This is the shaft of a friction-damped arm joint: it joins the moving link to two bearings in the fixed link. Heights count from the fixed link's face toward the moving link, whose face is at 12 mm. The bearings, 12 × 21 × 5, stand at −1 to 4 and 6.3 to 11.3 mm, with a 2.3 mm long spacer between their inner rings. Behind them come a stop collar with a 10.4 mm hexagon bore, from −3.6 to −1 mm, and an M10 × 0.5 nut down to −5.7 mm, which clamps collar and inner rings. The moving link has a 28 mm bore, 6 mm deep, opened to 32 mm for the first 1 mm, and three radial holes for M2 screws at 15 mm, 120° apart. A friction ring, 31.7 outside and 28.2 inside, is bonded on with its back at 12.3 mm and drags with up to 1.9 N m. A cable plug needs a 6.8 mm way through the middle. The link can tilt or twist the shaft with 4 N m. We need 900 a year.

Bearings, friction ring and moving link must all run true to one another, so thread, journal, shoulders and flange are turned in one chucking. The 6.8 mm bore leaves a thin shaft, and I choose 7075-T6 for its strength. At the 12 mm journal, 4 N m gives 4,000 / 152 mm³ ≈ 26 MPa.

- The journal is 11.99 mm, so the inner rings slide on. A 14 mm shoulder at 11.3 mm stops them, and the nut clamps the whole row.
- A hexagon, 10.38 mm across flats, keys the stop collar. It is milled after turning.
- A 31.7 mm rim carries the friction ring, which a 0.3 mm high step centres. The rim's other side stops against the moving link.
- The flange, 27.96 mm, fills the link's bore and takes tilt directly. Three radial M2 threads hold it there; their holes end about 3 mm short of the bore, clear of the cable.

Both ends of the bore are chamfered to spare the wires.

The part in CadQuery (millimetres):

```python
"""Joint rotor."""

from math import cos, radians
import cadquery as cq

PITCH = {1.6: 0.35, 2: 0.4, 2.5: 0.45, 3: 0.5}
LEAD_IN = 0.3
JOINT_GAP = 12
BODY_PILOT = 1
BEARING = (12, 21, 5)
BEARING_SPACE = 2.3
INNER_LAND = 14
BRAKE_D = 31.7
BRAKE_BORE = 28.2
ROTOR_THREAD = 10
ROTOR_RELIEF = (9.3, 1.2)
ROTOR_D, ROTOR_T, ROTOR_BORE, ROTOR_END, ROTOR_AF, ROTOR_HEX_Z, ROTOR_RIM_Z = 28, 6, 6.8, -5.7, 10.4, (-2.7, -0.8), (12.3, 13)  # the bore passes the harness's plugs
RADIAL_Z, RADIAL_ANGLES, RADIAL_THREAD = 15, (-60, 60, 180), 6.5


def tap(plane, origin, d, depth):
    """A tapped hole's thread and its core, to be cut, along the plane's normal."""
    start = cq.Workplane(plane, origin=origin)
    core = start.circle((d - PITCH[d]) / 2).extrude(depth + 2 * PITCH[d])
    return start.circle(d / 2).extrude(depth).union(core)


def shaft(d, z0, z1, first=0.0, last=0.0):
    """A length of a turned line, with a chamfer at its first and last end (negative in a bore)."""
    r = d / 2
    return ([(r - first, z0), (r, z0 + abs(first))] if first else [(r, z0)]) + ([(r, z1 - abs(last)), (r - last, z1)] if last else [(r, z1)])


FRONT_BEARING_Z = -BODY_PILOT + BEARING[2] + BEARING_SPACE
BEARINGS_END = FRONT_BEARING_Z + BEARING[2]
ROTOR_TOP = JOINT_GAP + ROTOR_T - 0.2
ROTOR_NECK = ROTOR_HEX_Z[0] - ROTOR_RELIEF[1]
ROTOR_SHANK = [*shaft(BEARING[0] - 0.01, ROTOR_HEX_Z[0], BEARINGS_END, LEAD_IN), *shaft(INNER_LAND, BEARINGS_END, JOINT_GAP), *shaft(BRAKE_BORE - 0.1, JOINT_GAP, ROTOR_RIM_Z[0]), *shaft(BRAKE_D, *ROTOR_RIM_Z)]
ROTOR_FLANGE = shaft(ROTOR_D - 0.04, ROTOR_RIM_Z[1], ROTOR_TOP, 0, 0.5)
ROTOR_OUTSIDE = [*shaft(ROTOR_THREAD, ROTOR_END, ROTOR_NECK, LEAD_IN), *shaft(ROTOR_RELIEF[0], ROTOR_NECK, ROTOR_HEX_Z[0]), *ROTOR_SHANK, *ROTOR_FLANGE]
ROTOR_INSIDE = shaft(ROTOR_BORE, ROTOR_END, ROTOR_TOP, -LEAD_IN, -1.5)

rotor = (
    cq.Workplane("XZ")
    .polyline([*ROTOR_OUTSIDE, *ROTOR_INSIDE[::-1]])
    .close()
    .revolve(360, (0, 0, 0), (0, 1, 0))
)

# the hexagon that keys the stop collar, with flats toward +x and -x
hexagon = (
    cq.Workplane("XY", origin=(0, 0, ROTOR_HEX_Z[0]))
    .circle(BEARING[0])
    .polygon(6, (ROTOR_AF - 0.02) / cos(radians(30)))
    .extrude(ROTOR_HEX_Z[1] - ROTOR_HEX_Z[0])
    .rotate((0, 0, 0), (0, 0, 1), 30)
)
rotor = rotor.cut(hexagon)

radial_hole = tap("XZ", (0, ROTOR_D / 2, RADIAL_Z), 2, RADIAL_THREAD)
for angle in RADIAL_ANGLES:
    rotor = rotor.cut(radial_hole.rotate((0, 0, 0), (0, 0, 1), angle))

result = rotor
```
